A robot's wire feeder is at welding voltage, while the steel rail that carries it is earthed. Something must keep them apart and still hold the feeder firmly.

1. Rail: flat on top from y = -58 to 42, where it bends down.
2. Feeder base: x = -280 to -84, y = -54 to 44, with M6 threads in a plastic body at x = -262, -104 and y = -42, 22. The threads are 16 mm deep.
3. The M6 x 30 screws come from below, through a 1.6 mm washer and 5 mm of rail.
4. Feeder mass 6 kg, shaken with the arm at up to three times its weight.
5. Metal dust settles on everything, and cooling water may drip.
6. 3,000 a year.

Dust and drips make the path along the surface the danger, more than breakdown through the material. So I want thickness: a 10 mm plate keeps feeder and rail 10 mm apart all round. The screws allow it. Of their 30 mm, 1.6 + 5 + 10 is used up, and 13.4 mm is left in the 16 mm threads.

Acetal takes up very little water, so it keeps both its size and its insulation, and it is stiff enough to be clamped by M6 screws. A flat plate needs no mould; it is laser-cut from sheet.

It measures 208 × 98 mm. At both ends it stands 6 mm out beyond the feeder's base, which lengthens the path there. On the left it stops at y = 40, 2 mm before the rail's bend, so it lies flat. The four holes are 7.5 mm, which leaves room for the screws if the two hole patterns don't quite agree.

The part in OpenSCAD (millimetres):

```openscad
// Feeder insulator.

$fn = 96;

eps = 0.01;

FEEDER_X = [-286, -78];
FEEDER_Y = [-58, 40];
CORNER_R = 5;
INSULATOR_T = 10;
BOLT_D = 7.5;
FEEDER_BOLTS = [for (x = [-262, -104], y = [-42, 22]) [x, y]];

module oblong(us, vs, r) {
    translate([us[0] + r, vs[0] + r])
        offset(r)
            square([us[1] - us[0] - 2 * r, vs[1] - vs[0] - 2 * r]);
}

difference() {
    linear_extrude(INSULATOR_T)
        oblong(FEEDER_X, FEEDER_Y, CORNER_R);

    for (at = FEEDER_BOLTS)
        translate([at[0], at[1], -eps])
            cylinder(d = BOLT_D, h = INSULATOR_T + 2 * eps);
}
```
